The magnet ring of an outer-rotor motor hangs from a wheel-shaped part on two bearings, which also drives a gear. Heights are from the face that the gear's flange lies on; the motor is below.

- Bearings: two, 28 mm outside and 7 mm wide, from -16 to -2 mm; their outer rings turn.
- Flange: 47 mm across, three M3 x 8 countersunk screws on a 38 mm circle reaching 5 mm down. Its 27.95 mm pilot enters the bearings' bore by 1.7 mm.
- Magnet ring: steel, bore 89 mm, seat from 0 to -9 mm.
- Standing parts below: wiring up to -4.2 mm from radius 23.8 to 38 mm; a rim up to -8 mm at radius 19 to 21.5 mm; a hub up to -18.5 mm, radius 12.5 mm.
- 5.1 N m peak at 750 rpm, from -20 °C.
- 12,000 a year.

The magnets run close to the stator, so face, rim and bearing seat are cut in one chucking on an A380 die casting. The bearing seat is 27.98 mm; a 1.5 mm lip at its lower end stops the bearings, and the flange's pilot centres in the same bore.

The rim is 89.08 mm, a 0.08 mm press in the steel ring. Cooling by 40 K takes 0.035 mm of it, so it still carries the torque in frost.

The web is 3 mm thick and clears the wiring by 1.2 mm. That is too thin for the screws, so three bosses go down to -6 mm, in the gap inside the wiring and 2 mm above the standing rim. The hub ends at -17.5 mm, 1 mm above the standing one. Hub and rim walls are 2.5 mm. Six 12 mm windows pierce the web.

The model, in CadQuery:

```python
"""Rotor spider. Its origin is the middle of the face that the gear's flange is screwed to."""

import cadquery as cq

lead_in = 0.5  # chamfer at the mouth of the bearing seat
rotor_bearing = (15, 28, 7, 19.2)  # 6902-2Z
seat_press = 0.02
stack_z = -24
sheet_t = 0.5
sheets = 40
small_screw_d = 3
rotor_top_z = 5
spider_d = 89
rotor_press = 0.08
rotor_web_t, rotor_wall, rotor_lip_d, rotor_lip_t = 3, 2.5, 25, 1.5
window_count, window_d, window_r = 6, 12, 31.5
sun_screw_count, sun_screw_circle, sun_boss_d, sun_boss_l = 3, 38, 6.4, 6
stack_l = sheets * sheet_t
stack_top_z = stack_z + stack_l
spider_rim_l = rotor_top_z - stack_top_z
rotor_seat_l = 2 * rotor_bearing[2] + 2


def spider_underside():
    """The spider's cast underside, from the turned end of the hub out to the end of the rim."""
    hub_r, rim_r = rotor_bearing[1] / 2 + rotor_wall, spider_d / 2 - rotor_wall
    return [(hub_r + 0.7, -spider_rim_l), (hub_r + 1, -rotor_web_t - 1), (hub_r + 2, -rotor_web_t), (rim_r - 1.4, -rotor_web_t), (rim_r - 0.4, -rotor_web_t - 1), (rim_r, -spider_rim_l)]


def make_spider_boss():
    return cq.Solid.makeCone(sun_boss_d / 2, sun_boss_d / 2 + 0.3, sun_boss_l - rotor_web_t + 0.5, pnt=cq.Vector(0, 0, -sun_boss_l))


def make_spider_window():
    return cq.Solid.makeCone(window_d / 2 + 0.3, window_d / 2 - 0.3, rotor_web_t + 2, pnt=cq.Vector(0, 0, -rotor_web_t - 1))


seat_r, rim_r = (rotor_bearing[1] - seat_press) / 2, (spider_d + rotor_press) / 2
hub_r, hub_l = rotor_bearing[1] / 2 + rotor_wall, rotor_seat_l + rotor_lip_t
boss, window = make_spider_boss(), make_spider_window()
bosses = cq.Workplane("XY").polarArray(sun_screw_circle / 2, 0, 360, sun_screw_count).eachpoint(lambda loc: boss.moved(loc))
windows = cq.Workplane("XY").polarArray(window_r, 180 / window_count, 360, window_count).eachpoint(lambda loc: window.moved(loc))
screw_holes = cq.Workplane("XY").polarArray(sun_screw_circle / 2, 0, 360, sun_screw_count).circle(small_screw_d / 2).extrude(-sun_boss_l)
spider = (
    cq.Workplane("XZ")
    .polyline([(seat_r + lead_in, 0), (seat_r, -lead_in), (seat_r, -rotor_seat_l), (rotor_lip_d / 2, -rotor_seat_l), (rotor_lip_d / 2, -hub_l), (hub_r, -hub_l), (hub_r, -spider_rim_l - 0.7),
               *spider_underside(), (rim_r - 0.4, -spider_rim_l), (rim_r, 0.4 - spider_rim_l), (rim_r, -0.3), (rim_r - 0.3, 0)])
    .close()
    .revolve(360, (0, 0, 0), (0, 1, 0))
    .union(bosses)
    .cut(windows)
    .cut(screw_holes)
)

result = spider
```
